Inside a 30.4 mm tube, a rope pulls up a tension spring through this link, with up to 425 N and for 500,000 strokes. The datum is the centre of the rope's 6 mm cross pin while it pulls. The pin sits in a guide ring with an 18 mm bore, which reaches 7 mm above and below the pin. The rope's eye on the pin is 13 mm across and 5.8 mm wide over its bush, and the rope swings up to 33° square to the pin. When the spring is slack, pin and ring must run 14 mm further down without pushing it. The spring has plain ends: 3.8 mm wire, 25.2 mm mean diameter, 5 mm pitch, 2.5 coils for holding. A damper's rod with an M4 thread comes up the middle. Weight matters; 600 a year.

Plain spring ends can be screwed on, so the lower end is turned with a coil groove of 5 mm pitch, 15 mm long, which holds the 2.5 coils. The wire lies on the groove's root and flanks along narrow lines, so I choose the hard 7075 alloy.

The head is 17.8 mm across, to slide in the ring. A 6 mm slit lets the eye in and the rope swing. Across it runs a slot 6.1 mm wide and 20 mm long, which gives the pin its 14 mm of free run. The slit's floor lies 21.3 mm below the datum, so the eye still clears it by 0.8 mm at the bottom. Beside the slot about 74 mm² of metal remain: 425 / 74 = 6 MPa, low enough for the strokes asked.

The damper's rod screws into 8.7 mm of M4 thread below the slit. A 17 mm hollow in the grooved end saves 7 g.

The part in CadQuery (millimetres):

```python
"""Spring plug. Joins the spring's upper end and the damper's rod to the rope, whose pin pulls on the upper end of its slot, at z = 0."""

import math
import cadquery as cq

SPRING_D = 25.2
WIRE = 3.8
SPRING_PITCH = 5
CREST_D, GROOVE_L, GROOVE_TIP, GROOVE_ANGLE, HOLLOW_D, HOLLOW_L = 24, 15, 2.2, 60, 17, 12  # the spring's plain ends are screwed onto these
ROD_D = 4
PIN_D = 6
PISTON_H = 14
OVERRUN = 14  # once the spring is slack, the pin runs on down a slot in the plug, its guide ring slides down round the head, and the rope stays straight
CLEVIS_D, CLEVIS_HOLE, CLEVIS_FLOOR, CLEVIS_SEAT = 17.8, 6.1, -7.3 - OVERRUN, -13 - OVERRUN  # the spring plug
HUB_SLOT = 6


def screw_end():
    """What the spring is screwed onto, from z = 0 up; the wire lies on the groove's root and on both its flanks."""
    root, deep = (SPRING_D - WIRE) / 2, WIRE / 2
    wide = GROOVE_TIP / 2 + deep * math.tan(math.radians(GROOVE_ANGLE / 2))
    turn = (
        cq.Workplane("XZ")
        .polyline([(root, -GROOVE_TIP / 2), (root + deep, -wide), (root + deep, wide), (root, GROOVE_TIP / 2)])
        .close()
        .sweep(cq.Wire.makeHelix(SPRING_PITCH, SPRING_PITCH, root), isFrenet=True)
    )
    piece = cq.Workplane("XY").circle(CREST_D / 2).extrude(GROOVE_L).rotate((0, 0, 0), (0, 0, 1), 45)
    for k in range(-1, GROOVE_L // SPRING_PITCH + 1):
        piece = piece.cut(turn.translate((0, 0, WIRE / 2 + k * SPRING_PITCH)))
    hollow = cq.Workplane("XY", origin=(0, 0, GROOVE_L - HOLLOW_L)).circle(HOLLOW_D / 2).extrude(HOLLOW_L)
    return piece.cut(hollow)


def overrun_slot():
    """x runs up the plug."""
    return (
        cq.Workplane("ZX")
        .center(-OVERRUN / 2, 0)
        .slot2D(OVERRUN + PIN_D, CLEVIS_HOLE)
        .extrude(CREST_D, both=True)
    )


end, slot = screw_end(), overrun_slot()
rod = cq.Workplane("XY").circle(ROD_D / 2).extrude(-(GROOVE_L - CLEVIS_SEAT))
hub = cq.Workplane("XY", origin=(0, 0, CLEVIS_FLOOR)).box(
    CREST_D, HUB_SLOT, PISTON_H - CLEVIS_FLOOR, centered=(True, True, False)
)

result = (
    cq.Workplane("XY", origin=(0, 0, CLEVIS_SEAT))
    .circle(CLEVIS_D / 2)
    .extrude(PISTON_H / 2 - CLEVIS_SEAT)
    .faces(">Z")
    .edges()
    .chamfer(0.5)
    .union(end.rotate((0, 0, 0), (1, 0, 0), 180).translate((0, 0, CLEVIS_SEAT)))
    .cut(rod)
    .cut(hub)
    .cut(slot)
)
```
